Datum: centre of the rear face; y forward, x towards the base, z across. Millimetres.
- Housing of a guided air cylinder, 10 bar.
- Piston: 16 bore at x −1.4, z 0. End caps, sealed in the bore, flanges Ø16.8, bear on 17 x 1 circlips at y 2.3 and 112.4. The piston runs between their inner faces, y 7 and 101, with a 2 mm cushion Ø14.5 at each end; air passes round the front cap's nose, Ø15 up to y 105.7.
- Two Ø12 rods at x 0, z ±23, open to the rear. Bushes Ø14 at y 64–74 and 104.5–114.5, a spacer between them; wipers Ø18 from there to y 118.
- Type 8 switches on face x −16, z ±4.
- M5 air fittings: same face, y 10.6 and 106.1, z −11.5; spares on side z −33.5, x −10.5.
- Base x 16: M5 screws, or M4 from above, and 9 mm centring sleeves at y 56 and 96, z ±11.5.
- Rear M5 screws at x/z 12/±29 and −12/29.
- Front bushes carry up to 414 N together, and so do the rear ones.
- 3,000 a year; other lengths follow.

Slots and bores all run lengthwise and other lengths will follow, so the body is an aluminium 6063-T6 extrusion, 67 x 32 mm, sawn to 118 mm. The die forms both T-slots and three starting holes. Machining then adds what needs position.

The piston bore is honed to 16 mm. About 1.7 mm is left to the slot floors and 1.35 mm to the fixing holes; at 10 bar that is 1 x 8 / 1.35 = 6 MPa. At each end a 17 mm seat and a 30 degree cone lead the cap's seal past the circlip groove.

The guide bores are cut from both ends, 15 mm from the rear and 14 mm from the front. Between y 62 and 64 the 12.8 mm hole stays and forms the shoulder for the bushes.

One slanted 2 mm duct joins each pair of air ports to the bore. The fixing holes have a 4.3 mm core, so an M4 passes through the M5 thread. The body is anodised.

The part in FreeCAD (millimetres):

```python
"""Body."""

import math

import FreeCAD as App
import Part
from FreeCAD import Vector

BREAK = 0.3  # usual edge chamfer
LEAD = 0.4  # lead-in at the mouth of a bore
RAMP = math.tan(math.radians(30))  # slope of a lead-in that a seal passes
POINT = 118  # drill point
PITCH = {3: 0.5, 4: 0.7, 5: 0.8, 6: 1, 8: 1}  # ISO metric coarse, but the M8 is a fine thread
BORE = 16
BODY_L, BODY_W, BODY_T, BODY_R = 118, 67, 32, 0.6
AXIS_X = -1.4  # the piston lies nearer the switches than the guides do
GUIDE_Z = 23
GUIDE_BORE = 15
GUIDE_BORE_DEEP, GUIDE_EYE = 62, 12.8  # ends in the extruded hole, which is the bushes' shoulder
SLOT_Z, SLOT_DEEP, SLOT_W, SLOT_MOUTH, SLOT_LIP, SLOT_R = 4, 5, 6.4, 5.2, 0.8, 0.4  # T-slot for type 8 switches
CAP_SEAT = 17
BORE_MOUTH = 16.9  # every seal passes the circlip's groove untouched and enters the honed bore over this cone
MOUTH_L = (BORE_MOUTH - BORE) / 2 / RAMP
CLIP_GROOVE = 17.8
CLIP_SLOT = 1.1
REAR_LAND, FRONT_LAND = 1.2, 4.5  # bore left outside each circlip groove
REAR_SHOULDER, FRONT_SHOULDER = 2.9, 111  # where the cones begin
FIX_Y, FIX_Z = (BODY_L - 62, BODY_L - 22), 11.5
FIX_CORE, FIX_HEAD, FIX_HEAD_DEEP = 4.3, 7.5, 5  # for ISO 4762 M4
FIX_THREAD, FIX_THREAD_DEEP = 5, 12  # for fixing from the base; an M4 from above passes through its core
SLEEVE_D = 9
SLEEVE_SEAT = 2.1
END_HOLES = [(12, 29), (12, -29), (-12, 29)]  # the rear side port takes the fourth corner
END_THREAD = 5
END_THREAD_DEEP, END_DRILL_DEEP = 10, 13
PORT_Y, PORT_Z = (10.6, BODY_L - 11.9), -11.5
PORT_THREAD = 5
PORT_THREAD_DEEP, PORT_DRILL_DEEP = 6.5, 9.5  # M5 air port: 4.5 of full thread and the tap's lead
SIDE_X, SIDE_SEAT, SIDE_SEAT_DEEP = -10.5, 7.5, 1.8  # spare M5 ports
SIDE_THREAD_DEEP, SIDE_DRILL_DEEP = SIDE_SEAT_DEEP + PORT_THREAD_DEEP, 9.6
DUCT_D, DUCT_ANGLE, DUCT_PIVOT, DUCT_L = 2, 9, 5, 24.5  # slants from the middle of each spare port, under the main port's thread, into the bore
DUCT_RAKE = 4.5  # to the rear, so that it opens beside the rear cushion and the front cap's nose
BUSH_OD, BUSH_L = 14, 10  # ISO 3547 wrapped bush, drawn as fitted: in its H7 seat the bore is 12.00 to 12.06, on an f7 rod
SPACER_L = 30.5
WIPER_OD = 18
WIPER_L = 3.5
WIPER_Y = BODY_L - WIPER_L
BUSH_Y = (WIPER_Y - 2 * BUSH_L - SPACER_L, WIPER_Y - BUSH_L)


def cylinder(origin, out, d, depth):
    """A cylinder sunk from origin, where out points out of the material."""
    return Part.makeCylinder(d / 2, depth, origin - out * depth, out)


def cone(origin, out, d_bottom, d_top, depth):
    """A cone sunk from origin, with d_top at the origin."""
    return Part.makeCone(d_bottom / 2, d_top / 2, depth, origin - out * depth, out)


def drilled(origin, out, d, depth):
    """A blind hole with the drill's point."""
    point = d / 2 / math.tan(math.radians(POINT / 2))
    return [cylinder(origin, out, d, depth), cone(origin - out * depth, out, 0, d, point)]


def bored(origin, out, d, depth, lead=LEAD):
    """A flat-bottomed bore with its lead-in."""
    return [cylinder(origin, out, d, depth), cone(origin, out, d, d + 2 * lead, lead)]


def tapped(origin, out, d, depth, drill_depth):
    return drilled(origin, out, d - PITCH[d], drill_depth) + bored(origin, out, d, depth, 0.1)


def slot_outline(z):
    """The T-slot's section (x, z)."""
    face, wide, mouth = -BODY_T / 2, SLOT_W / 2, SLOT_MOUTH / 2
    half = [(face, mouth), (face + SLOT_LIP, mouth), (face + SLOT_LIP + wide - mouth, wide), (face + SLOT_DEEP, wide)]
    return [(x, z + h) for x, h in half] + [(x, z - h) for x, h in reversed(half)]


def rounded_face(corners):
    """A face in the XZ plane from its corners (x, z, radius)."""
    points = [Vector(x, 0, z) for x, z, r in corners]
    arcs = []
    for i, p in enumerate(points):
        r = corners[i][2]
        a = (points[i - 1] - p).normalize()
        b = (points[(i + 1) % len(points)] - p).normalize()
        half = a.getAngle(b) / 2
        reach = r / math.tan(half)
        middle = p + (a + b).normalize() * (r / math.sin(half) - r)
        arcs.append((p + a * reach, middle, p + b * reach))
    edges = []
    for i, (start, middle, end) in enumerate(arcs):
        edges.append(Part.Arc(start, middle, end).toShape())
        edges.append(Part.LineSegment(end, arcs[(i + 1) % len(arcs)][0]).toShape())
    return Part.Face(Part.Wire(edges))


def body_section():
    x, z = BODY_T / 2, BODY_W / 2
    corners = [(px, pz, BODY_R) for px, pz in ((-x, -z), (x, -z), (x, z), (-x, z))]
    for side in (1, -1):
        corners += [(px, pz, SLOT_R) for px, pz in slot_outline(side * SLOT_Z)]
    return rounded_face(corners)


rear, front = Vector(0, -1, 0), Vector(0, 1, 0)
top, base = Vector(-1, 0, 0), Vector(1, 0, 0)
body = body_section().extrude(front * BODY_L)
cuts = []
for side in (-1, 1):  # guide bores
    z = side * GUIDE_Z
    cuts.append(cylinder(Vector(0, 0, z), rear, GUIDE_EYE, BODY_L))
    cuts += bored(Vector(0, 0, z), rear, GUIDE_BORE, GUIDE_BORE_DEEP, BREAK)
    cuts += bored(Vector(0, BODY_L, z), front, WIPER_OD, WIPER_L, BREAK)
    cuts += bored(Vector(0, WIPER_Y, z), front, BUSH_OD, WIPER_Y - BUSH_Y[0], BREAK)
for y, way, seat, land in ((0, rear, REAR_SHOULDER, REAR_LAND), (BODY_L, front, BODY_L - FRONT_SHOULDER, FRONT_LAND)):  # cap seats
    origin = Vector(AXIS_X, y, 0)
    cuts += bored(origin, way, CAP_SEAT, seat)
    cuts.append(cylinder(origin - way * land, way, CLIP_GROOVE, CLIP_SLOT))
    cuts.append(cone(origin - way * seat, way, BORE, BORE_MOUTH, MOUTH_L))
cuts.append(cylinder(Vector(AXIS_X, 0, 0), rear, BORE, BODY_L))  # cylinder bore
for x, z in END_HOLES:
    cuts += tapped(Vector(x, 0, z), rear, END_THREAD, END_THREAD_DEEP, END_DRILL_DEEP)
fixings = [(y, side * FIX_Z) for y in FIX_Y for side in (-1, 1)]
for y, z in fixings:
    cuts.append(cylinder(Vector(-BODY_T / 2, y, z), top, FIX_CORE, BODY_T))
    cuts += bored(Vector(-BODY_T / 2, y, z), top, FIX_HEAD, FIX_HEAD_DEEP, 0.2)
    cuts.append(cylinder(Vector(BODY_T / 2, y, z), base, FIX_THREAD, FIX_THREAD_DEEP))
    cuts += bored(Vector(BODY_T / 2, y, z), base, SLEEVE_D, SLEEVE_SEAT, BREAK)
lean, rake = (math.tan(math.radians(a)) for a in (DUCT_ANGLE, DUCT_RAKE))
for y in PORT_Y:
    cuts += tapped(Vector(-BODY_T / 2, y, PORT_Z), top, PORT_THREAD, PORT_THREAD_DEEP, PORT_DRILL_DEEP)
    origin, out = Vector(SIDE_X, y, -BODY_W / 2), Vector(0, 0, -1)
    cuts += bored(origin, out, SIDE_SEAT, SIDE_SEAT_DEEP, 0.2)
    cuts += tapped(origin, out, PORT_THREAD, SIDE_THREAD_DEEP, SIDE_DRILL_DEEP)
    # in the middle of a spare port's thread, facing out along its slanted duct
    cuts.append(cylinder(origin - out * DUCT_PIVOT, Vector(-lean, rake, -1).normalize(), DUCT_D, DUCT_L))
for tool in cuts:
    body = body.cut(tool)

result = body.removeSplitter()
Part.show(result)
```
